This robot link carries shoulder joint J2 and elbow joint J3. 1,000 a year; coolant splashes. Origin: J2, mid-width; x back, y far, z up; mm.

- J3: z 340. Shoulder and elbow: 116 wide.
- Gears at y 72: body 86, flange 107, ten M5 on 96 (J2); 72, 93, eight M5 on 82 (J3).
- Journals at y −68: pilot 66, flange 86, six M4 on 76.
- Two 60-frame motors, x 14, z 123 and 191, reaching y −36; plates at y 78, M4 at ±37 × ±22.
- Covers at y ±90, ends R70 and R61, ten M3 each.
- Harness brackets: x 54, y −76, z 92 and 226. M4 earth screw between them, z 159.
- Zero pins: 5 mm, through the near cheek into shoulder and elbow, 49.5 ahead of J2 and J3.
- Travel: J2 125° forward, 85° back; J3 55° down, 185° up. Rubber stops just beyond, 6 thick at J2: 310 N m there, 140 at J3.
- Shoulder's neck: 59 ahead of J2, 66 behind.
- Elbow's stop step: y 50–58, meets a 10 mm buffer at 240° from +x.
- Elbow's roof, forearm level: 93 above J3 at x 22, 91 at x −93; meets an 8 mm pad on the bridge at 187° up.

Two joints 340 mm apart, each held from both sides, call for two cheeks and something stiff between them. I cast them in one piece in A356, in sand with cores. At 1,000 a year a die for this shape is hard to pay back.

The cheeks' inner faces are 120 apart, which leaves 2 mm beside each 116 mm link. Each cheek is a tray with a 6 mm floor, which takes the gears' flanges, the motor plates and part of the wires' depth. The belts run at y 97 to 106, outside the rim, and their shafts end at y 108, so the covers must be hollow. A box bridge from z 83 to 230 joins the cheeks and houses both motors. Its walls are about 5 mm, thicker behind the front bevel, where the forward stop pad sits.

Under the bridge a seat at z 72 carries a 6 mm pad. The pad's face is then 66 mm from J2 and meets the neck's back squarely at 90°. A lug inside the far cheek backs the elbow's buffer. Gear, journal and motor seats have 2 mm of stock and are milled from the two sides.

CAD program (build123d, mm):

```python
"""Upper arm."""

import math
from collections import namedtuple
from functools import cache
from build123d import *

SHOULDER_OFFSET, J2_HEIGHT = 30, 375
UPPER_ARM = 340
ELBOW_OFFSET = 40
FOREARM = 338
J2 = Vector(-SHOULDER_OFFSET, 0, J2_HEIGHT)  # origin of shoulder and upper arm
J3 = J2 + Vector(0, 0, UPPER_ARM)  # origin of the elbow
J5 = J3 + Vector(-FOREARM, 0, ELBOW_OFFSET)  # wrist centre: origin of forearm and wrist body
UP, DOWN, FAR, NEAR, REAR, FRONT = (Vector(v) for v in ((0, 0, 1), (0, 0, -1), (0, 1, 0), (0, -1, 0), (1, 0, 0), (-1, 0, 0)))
DRAFT = 1.1
SLOPE = math.tan(math.radians(DRAFT))
WALL = 6  # castings
STOCK = 2  # left on cast faces that are machined
LEAD = 0.5  # lead-in chamfers
SCREW_INSET = 5
NECK_BACK = 66
ARM_LOW_R, ARM_TOP_R, ARM_FRONT_R, ARM_BACK_R = 70, 61, 580, 2200
CHEEK_IN, CHEEK_OUT = 60, 90
BRIDGE = [(-1, 83), (67, 83), (67, 230), (-37, 230), (-37, 108.7)]
BRIDGE_ROOM = [(1, 88.5), (62, 88.5), (62, 225), (-32, 225), (-32, 121.5)]  # the wall thickens behind the J2 stop pad
BRIDGE_CORNER = 12
ARM_SCREWS_FRONT, ARM_SCREWS_BACK = (10, 102, 198, 294), (-17, 92, 202, 314)  # heights above J2; one more at each end
ELBOW_FRONT = -93
SEAM_HALF = 50  # half the height at the J4 seam
ELBOW_TOP = 93
ELBOW_CREST = 22
PITCH = {3: 0.5, 4: 0.7, 5: 0.8, 6: 1, 8: 1.25, 10: 1, 16: 1.5}  # M10 and M16 are fine threads
POINT = math.tan(math.radians(20))  # height of a 140 degree drill point over its radius
ZERO_PIN = 5
ARM_ZERO_R = 49.5
Servo = namedtuple("Servo", "frame pilot pilot_h pcd screws flange brake_from encoder_from length shaft shaft_l side_entry")
SERVO_400 = Servo(60, 50, 3, 70, 4, 7, 62, 92, 114, 14, 30, False)  # J1 to J3
Bearing = namedtuple("Bearing", "d od b")
B6901 = Bearing(12, 24, 6)
Cup = namedtuple("Cup", "od flange pcd screws m body depth out_d out_t out_pcd out_m out_angles teeth_d teeth_z recess_d recess_z bearing oring")
EIGHT = tuple(22.5 + 45 * k for k in range(8))
CUP_25 = Cup(107, 10, 96, 10, 5, 86, 36, 58, 22, 42, 8, EIGHT, 63.5, -1, 68, 8.5, B6901, (75, 1.5))  # J2
CUP_20 = Cup(93, 10, 82, 8, 5, 72, 28, 45, 14, 32, 6, EIGHT, 50.8, -1, 55, 8.5, B6901, (63, 1.5))  # J3
Profile = namedtuple("Profile", "pitch width back land tooth groove middle reach")  # middle: above the pulley's end; reach: above the motor's face
Groove = namedtuple("Groove", "depth root_r flank tip_r")  # the H section of ISO 13050
HTD5 = Profile(5, 9, 1.17, 0.57, ((0.5, 1.97), (1.1, 1.57), (1.45, 0.9), (1.55, 0.2), (1.9, 0)), Groove(2.16, 1.56, 7, 0.48), 6.5, 23.5)
HTD5_WIDE = HTD5._replace(width=15, middle=9.5, reach=20.5)
HTD3 = Profile(3, 6, 0.8, 0.38, ((0.3, 1.16), (0.65, 0.92), (0.85, 0.5), (0.92, 0.12), (1.13, 0)), Groove(1.28, 0.91, 7, 0.3), 4.5, 11)
MOTOR_TEETH = 25
BELTS = {1: (HTD5_WIDE, 40, 275), 2: (HTD5, 32, 390), 3: (HTD5, 25, 425), 4: (HTD3, 40, 201), 5: (HTD3, 25, 285), 6: (HTD3, 25, 285)}  # driven teeth, length


def pitch_r(profile, teeth):
    return teeth * profile.pitch / (2 * math.pi)


def span(axis):
    """The centre distance at which that axis' belt is taut."""
    profile, teeth, length = BELTS[axis]
    r1, r2 = pitch_r(profile, teeth), pitch_r(profile, MOTOR_TEETH)
    straight = (length - math.pi * (r1 + r2)) / 4
    return straight + math.sqrt(straight**2 - (r1 - r2) ** 2 / 2)


POST = (-44, 49.5)
POST_Z = 145
BIG_PLATE_T = 5
SMALL_PLATE_T = 4
GEAR_SEAT = 72
JOURNAL_SEAT = 68
JOURNAL_D = 86
JOURNAL_PCD = 76
JOURNAL_PILOT = 66
MOTOR_SEAT, MOTOR_X, ARM_PLATE_HALF, ARM_PLATE_SLOTS = 78, 14, 43, (37, 22)
BRACKET_PITCH = 36
TRAY_BRACKET_X, TRAY_BRACKET_Y, TRAY_BRACKET_Z = 54, -76, (92, 226)
TRAY_EARTH_Z = 159
J2_PAD_SIZE, J3_PAD_SIZE, J3_PAD_LEVER = (60, 28), (80, 17), 68  # one pad on the bridge's bevel stops J2 forward; one on its top, outside the sweep of the cover on the elbow's rear, J3 backward
J2_PAD_T = 6
J2_PAD_LEVER = 50  # a second J2 pad, on a seat under the bridge, meets the neck's back squarely at 90 degrees
J3_STOPS, STOP_PAD_T = (-56, 187), 8
BUFFER_ANGLE, BUFFER_R, BUFFER_L, BUFFER_T, BUFFER_H = 240, 79, 30, 10, 7  # the forearm buffer's face lies on a radius of J3, inside the far cheek
BUFFER_LUG_T = 14  # the cast lug behind it
J4_WEB = -29.5
J4_SLOT_Y = 28
J4_SLOT_LOW = 17
J4_SLOT_HIGH = 40
WRIST_MOTOR_SEAT = 38
WRIST_MOTOR_Z = 22
WRIST_PLATE_SLOTS = ((-27, 6), (27, -15))


def facing(way, at=(0, 0, 0)):
    """The plane through a point that looks along one of the six ways."""
    return Plane(at, x_dir=(0, 1, 0) if abs(way.X) > 0.5 else (1, 0, 0), z_dir=way)


def side(y):
    """The plane at y on which side views are sketched, as (x, z)."""
    return Plane.XZ.offset(-y)


def polar(r, angle):
    return r * math.cos(math.radians(angle)), r * math.sin(math.radians(angle))


def outline(points, radius=0):
    """A polygon's face. A third number of a point is that corner's own radius."""
    with BuildSketch() as sketch:
        area = sum(a[0] * b[1] - b[0] * a[1] for a, b in zip(points, [*points[1:], points[0]]))
        Polygon(*[p[:2] for p in (points if area > 0 else points[::-1])], align=None)
        for p in points:
            if r := (p[2] if len(p) > 2 else radius):
                fillet(sketch.vertices().sort_by_distance((*p[:2], 0))[0], r)
    return sketch.face()


def oblong(u0, u1, v0, v1, radius=0):
    return outline([(u0, v0), (u1, v0), (u1, v1), (u0, v1)], radius)


def centred(w, h, r, u=0, v=0):
    return oblong(u - w / 2, u + w / 2, v - h / 2, v + h / 2, r)


def disc(r, u=0, v=0):
    return Face(Wire.make_circle(r, Plane((u, v, 0))))


def across(face, y0, y1, mode=Mode.ADD, taper=0):
    """Extrudes a side view from y0 to y1."""
    return extrude(side(y0) * face, abs(y1 - y0), dir=FAR if y1 > y0 else NEAR, taper=taper, mode=mode) if not taper else add(drafted(face, y0, y1, taper), mode=mode)


def drafted(face, y0, y1, taper):
    with BuildPart() as prism:
        extrude(face, abs(y1 - y0), taper=taper)
        if y1 > y0:
            mirror(about=Plane.XY, mode=Mode.REPLACE)
    return side(y0) * prism.solid()


def upright(face, z0, z1, mode=Mode.ADD, taper=0):
    """Extrudes a plan view from z0 up to z1."""
    return extrude(Plane.XY.offset(z0) * face, z1 - z0, dir=UP, taper=taper, mode=mode)


def turned(profile, mode=Mode.ADD, on=Plane.XY):
    """Revolves a half section of (radius, height) points about a plane's normal."""
    return revolve(on.location * (Plane.XZ * outline(profile)), Axis(on.origin, on.z_dir), mode=mode)


def ring(way, centre, pcd, angles):
    """Points on a bolt circle. A count spaces them evenly, half a step off the x axis."""
    angles = [(k + 0.5) * 360 / angles for k in range(angles)] if isinstance(angles, int) else angles
    return [facing(way, centre).from_local_coords(polar(pcd / 2, a)) for a in angles]


def pair(centre, way, pitch):
    return [Vector(centre) + way * (s * pitch / 2) for s in (-1, 1)]


def spoke(centre, angle):
    """The plane through a hinge along y and a radius at this angle of the side view; it looks toward greater angles."""
    c, s = polar(1, angle)
    return Plane(centre, x_dir=(c, 0, s), z_dir=(-s, 0, c))


def corners(u, v):
    return [(a * u, b * v) for a in (-1, 1) for b in (-1, 1)]


Facing = namedtuple("Facing", "name way at w h height")
Pocket = namedtuple("Pocket", "name way at w h r height cored", defaults=[False])
Bore = namedtuple("Bore", "name way at d height cored fit", defaults=[0, False])  # cored: the hole that is there before; a fit has a lead-in
Holes = namedtuple("Holes", "name way points d depth kind", defaults=["drill"])  # kind: drill, tap, ream, flat, or bore after a drill; points lie in the mouth


def drilled(holes):
    """Diameter and depth of the drill that goes first."""
    if holes.kind == "tap":
        return round(holes.d - PITCH[holes.d], 1), holes.depth + 2 * PITCH[holes.d]
    return (round(holes.d - 0.2, 1), holes.depth + 1) if holes.kind == "ream" else (holes.d, holes.depth)


def cutters(feature):
    with BuildPart() as tool:
        if isinstance(feature, Holes):
            d, depth = drilled(feature)
            step = [(feature.d / 2, -feature.depth), (d / 2, -feature.depth)] if d < feature.d else []
            turned([(0, 0), (feature.d / 2, 0), *step, (d / 2, -depth), (0, -depth - POINT * d / 2 * (feature.kind not in ("flat", "bore")))])
        elif isinstance(feature, Bore):
            r, h = feature.d / 2, feature.height
            turned([(0, 0), (r, 0), *([(r, h - LEAD), (r + LEAD, h)] if feature.fit else [(r, h)]), (0, h)])
        else:
            upright(oblong(-feature.w / 2, feature.w / 2, -feature.h / 2, feature.h / 2, getattr(feature, "r", 0)), 0, feature.height)
    return [facing(feature.way, p).location * tool.solid() for p in (feature.points if isinstance(feature, Holes) else [feature.at])]


def machine(features):
    for feature in features:
        add(cutters(feature), mode=Mode.SUBTRACT)


def beside(axis, offset):
    return math.sqrt(span(axis) ** 2 - offset**2)


MOTOR = {1: Plane((-span(1), 0, POST_Z - BIG_PLATE_T), x_dir=FAR, z_dir=UP),
         2: facing(FAR, J2 + Vector(MOTOR_X, MOTOR_SEAT, beside(2, MOTOR_X))),
         3: facing(FAR, J3 + Vector(MOTOR_X, MOTOR_SEAT, -beside(3, MOTOR_X))),
         4: facing(FRONT, J3 + Vector(J4_WEB + SMALL_PLATE_T, 0, ELBOW_OFFSET - span(4))),
         5: facing(FAR, J5 + Vector(beside(5, WRIST_MOTOR_Z), WRIST_MOTOR_SEAT, WRIST_MOTOR_Z)),
         6: facing(NEAR, J5 + Vector(beside(6, WRIST_MOTOR_Z), -WRIST_MOTOR_SEAT, -WRIST_MOTOR_Z))}
SLOTS = {1: [(s * POST[1], -span(1) - POST[0]) for s in (-1, 1)], 2: corners(*ARM_PLATE_SLOTS), 3: corners(*ARM_PLATE_SLOTS),
         4: [(s * J4_SLOT_Y, v) for s in (-1, 1) for v in (J4_SLOT_LOW, -J4_SLOT_HIGH)], 5: WRIST_PLATE_SLOTS, 6: WRIST_PLATE_SLOTS}


def slot_points(axis, z=0):
    """Where the screws of a motor plate stand, z above the motor's face."""
    return [MOTOR[axis].from_local_coords((*p, z)) for p in SLOTS[axis]]


def arc_centre(to_j2, to_j3):
    """The point ahead of the upper arm at these distances from J2 and J3."""
    z = (to_j2**2 - to_j3**2 + UPPER_ARM**2) / (2 * UPPER_ARM)
    return Vector(-math.sqrt(to_j2**2 - z**2), z)


FRONT_CENTRE = arc_centre(ARM_FRONT_R + ARM_LOW_R, ARM_FRONT_R + ARM_TOP_R)
BACK_CENTRE = arc_centre(ARM_BACK_R - ARM_LOW_R, ARM_BACK_R - ARM_TOP_R)


def arm_outline(inset=0.0):
    """Side view of the upper arm: two round ends, a hollow front and a crowned back, all tangent."""
    low, top, r_low, r_top = Vector(0, 0), Vector(0, UPPER_ARM), ARM_LOW_R - inset, ARM_TOP_R - inset
    front_low, front_top = (c + (FRONT_CENTRE - c).normalized() * r for c, r in ((low, r_low), (top, r_top)))
    back_low, back_top = (c - (BACK_CENTRE - c).normalized() * r for c, r in ((low, r_low), (top, r_top)))
    with BuildSketch() as sketch:
        with BuildLine():
            ThreePointArc(front_low, (0, -r_low), back_low)
            ThreePointArc(back_low, BACK_CENTRE + Vector(ARM_BACK_R - inset, 0), back_top)
            ThreePointArc(back_top, (0, UPPER_ARM + r_top), front_top)
            ThreePointArc(front_top, FRONT_CENTRE + Vector(ARM_FRONT_R + inset, 0), front_low)
        make_face()
    return sketch.face()


def arm_screws():
    """(x, z, outward angle) of the ten screws of an upper arm cover."""
    screws = [(0, SCREW_INSET - ARM_LOW_R, -90), (0, UPPER_ARM + ARM_TOP_R - SCREW_INSET, 90)]
    for heights, centre, r, turn in ((ARM_SCREWS_FRONT, FRONT_CENTRE, ARM_FRONT_R + SCREW_INSET, 180), (ARM_SCREWS_BACK, BACK_CENTRE, ARM_BACK_R - SCREW_INSET, 0)):
        angle = math.degrees(math.asin(heights[0] / (ARM_LOW_R - SCREW_INSET)))
        angle = 180 - angle if turn else angle
        screws.append((*polar(ARM_LOW_R - SCREW_INSET, angle), angle))
        for z in heights[1:]:
            angle = math.degrees(math.asin((z - centre.Y) / r))
            screws.append((centre.X + polar(r, angle)[0], z, angle + turn))
    return screws


def gear_seat_cuts(gear, centre):
    """What both ends of the upper arm share: a gear in the far cheek, a journal in the near one."""
    far, near = centre + FAR * GEAR_SEAT, centre + NEAR * JOURNAL_SEAT
    return [
        Bore("gear flange seat", FAR, far, gear.od + 2, STOCK, gear.body - 2 * STOCK),
        Bore("gear bore", FAR, centre + FAR * (CHEEK_IN - 1), gear.body, GEAR_SEAT - CHEEK_IN + 1, gear.body - 2 * STOCK, True),
        Holes("gear screws", FAR, ring(FAR, far, gear.pcd, gear.screws), gear.m, GEAR_SEAT - CHEEK_IN + 2, "tap"),
        Bore("journal seat", NEAR, near, JOURNAL_D + 4, STOCK, JOURNAL_PILOT - 2 * STOCK),
        Bore("journal bore", NEAR, centre + NEAR * (CHEEK_IN - 1), JOURNAL_PILOT, JOURNAL_SEAT - CHEEK_IN + 1, JOURNAL_PILOT - 2 * STOCK, True),
        Holes("journal screws", NEAR, ring(NEAR, near, JOURNAL_PCD, 6), 4, JOURNAL_SEAT - CHEEK_IN + 2, "tap"),
        Holes("zero hole", NEAR, [centre + NEAR * (CHEEK_IN + WALL) + FRONT * ARM_ZERO_R], ZERO_PIN, WALL + 1, "ream"),
    ]


ARM_ENDS = ((CUP_25, Vector()), (CUP_20, UP * UPPER_ARM))
MOTOR_HEIGHTS = [(MOTOR[axis].origin - J2).Z for axis in (2, 3)]
TRAY_BOSSES = [p for z in TRAY_BRACKET_Z for p in pair((TRAY_BRACKET_X, TRAY_BRACKET_Y, z), UP, BRACKET_PITCH)]
TRAY_EARTH = Vector(TRAY_BRACKET_X, TRAY_BRACKET_Y, TRAY_EARTH_Z)
J2_PAD_SEAT = Plane((J2_PAD_LEVER, 0, NECK_BACK + J2_PAD_T), x_dir=FAR, z_dir=DOWN)
BUFFER_FACE = spoke(UP * UPPER_ARM + FAR * (CHEEK_IN - BUFFER_H / 2), BUFFER_ANGLE)
ROOF_SLOPE = math.degrees(math.atan2(ELBOW_TOP - ELBOW_OFFSET - SEAM_HALF - 1, ELBOW_CREST - ELBOW_FRONT))
ROOF_AT_STOP = spoke(UP * UPPER_ARM, ROOF_SLOPE - J3_STOPS[1])
J3_PAD_SEAT = Plane(ROOF_AT_STOP.from_local_coords((-J3_PAD_LEVER, 0, ELBOW_TOP - polar(ELBOW_CREST, ROOF_SLOPE)[1] + STOP_PAD_T)), x_dir=FAR, z_dir=-ROOF_AT_STOP.z_dir)
UPPER_ARM_CUTS = [
    *[Facing("rim", way, way * CHEEK_OUT + UP * (UPPER_ARM / 2), 2 * ARM_LOW_R + 10, UPPER_ARM + 2 * ARM_LOW_R + 4, STOCK) for way in (FAR, NEAR)],
    *[cut for gear, centre in ARM_ENDS for cut in gear_seat_cuts(gear, centre)],
    *[Holes("cover screws", way, [Vector(x, 0, z) + way * CHEEK_OUT for x, z, _ in arm_screws()], 3, 8, "tap") for way in (FAR, NEAR)],
    Pocket("motor seats", FAR, (MOTOR_X, MOTOR_SEAT, sum(MOTOR_HEIGHTS) / 2), 2 * ARM_PLATE_HALF + 2, MOTOR_HEIGHTS[1] - MOTOR_HEIGHTS[0] + SERVO_400.frame + 8, 7, STOCK),
    Holes("motor plate screws", FAR, [p - J2 for axis in (2, 3) for p in slot_points(axis)], 4, 12, "tap"),
    Holes("bracket and earth bosses", NEAR, [p + NEAR * STOCK for p in (*TRAY_BOSSES, TRAY_EARTH)], 12, STOCK, "flat"),
    Holes("bracket screws", NEAR, TRAY_BOSSES, 3, 7, "tap"),
    Holes("earth screw", NEAR, [TRAY_EARTH], 4, 7.1, "tap"),
]


@cache
def upper_arm_outside():
    """Two cheeks and the bridge between them, with the seats of the J2 back stop and both J3 stops, as cast."""
    with BuildPart() as arm:
        for s in (1, -1):
            across(arm_outline(-SLOPE * (CHEEK_OUT - CHEEK_IN)), s * CHEEK_IN, s * (CHEEK_OUT + STOCK), taper=DRAFT)
        across(outline(BRIDGE, BRIDGE_CORNER), -CHEEK_IN, CHEEK_IN)
        fillet([e for f in arm.faces().filter_by(Plane.XZ) for wire in f.inner_wires() for e in wire.edges()], 3)
        extrude(BUFFER_FACE.offset(BUFFER_T) * oblong(BUFFER_R - BUFFER_L / 2, BUFFER_R + BUFFER_L / 2, -BUFFER_H / 2, BUFFER_H, 1), BUFFER_LUG_T)
        extrude(J2_PAD_SEAT * centred(J2_PAD_SIZE[0] + 4, J2_PAD_SIZE[1] + 2, 3), J2_PAD_SEAT.origin.Z - BRIDGE[1][1] - BRIDGE_CORNER)
        fillet(arm.edges(Select.NEW), 3)
        extrude(J3_PAD_SEAT * centred(J3_PAD_SIZE[0] + 4, J3_PAD_SIZE[1] + 2, 3), -BRIDGE_CORNER)
    return arm.part


@cache
def arm_tray(s):
    """The hollow of the far (1) or near (-1) cheek."""
    floor, rim = s * (CHEEK_IN + WALL), s * (CHEEK_OUT + STOCK)
    with BuildPart() as tray:
        across(arm_outline(WALL - 1), floor, rim)
        fillet(tray.faces().sort_by(Axis.Y)[0 if s > 0 else -1].edges(), 3)
        for x, z, _ in arm_screws():
            across(disc(SCREW_INSET - 0.5, x, z), floor, rim, Mode.SUBTRACT)
        for gear, centre in ARM_ENDS:
            boss, seat, bore = (gear.od, GEAR_SEAT, gear.body) if s > 0 else (JOURNAL_D, JOURNAL_SEAT, JOURNAL_PILOT)
            across(disc(boss / 2, 0, centre.Z), floor, s * (seat + STOCK), Mode.SUBTRACT)
            across(disc(bore / 2 - STOCK, 0, centre.Z), s * CHEEK_IN, rim)
    return tray.part


@cache
def upper_arm_room():
    ledge, half = MOTOR_SEAT - 10, SERVO_400.frame / 2 + 2
    with BuildPart() as room:
        add([arm_tray(1), arm_tray(-1)])
        across(oblong(-ARM_LOW_R, ARM_LOW_R, BRIDGE[1][1], BRIDGE[2][1]), CHEEK_IN, MOTOR_SEAT + STOCK, Mode.SUBTRACT)  # motor deck
        across(outline(BRIDGE_ROOM, BRIDGE_CORNER - WALL + 1), -ledge, ledge)
        across(oblong(MOTOR_X - half, MOTOR_X + half, MOTOR_HEIGHTS[0] - half, MOTOR_HEIGHTS[1] + half, 6), ledge - STOCK, CHEEK_OUT)
        for z in MOTOR_HEIGHTS:  # the motors' sockets pass here
            across(oblong(MOTOR_X, MOTOR_X + half + 10, z - 16, z + 16, 3), ledge, CHEEK_OUT)
        for p in (*TRAY_BOSSES, TRAY_EARTH):
            across(oblong(p.X, ARM_LOW_R, p.Z - 2, p.Z + 2), -CHEEK_IN - WALL + 1, p.Y + 3, Mode.SUBTRACT)
            across(disc(4.5, p.X, p.Z), -CHEEK_IN - WALL + 1, p.Y - STOCK, Mode.SUBTRACT)
    return room.part


outside = upper_arm_outside()
room = upper_arm_room()
cuts = UPPER_ARM_CUTS

with BuildPart() as link:
    add(outside)
    add(room, mode=Mode.SUBTRACT)
    machine(cuts)

result = link.part
```
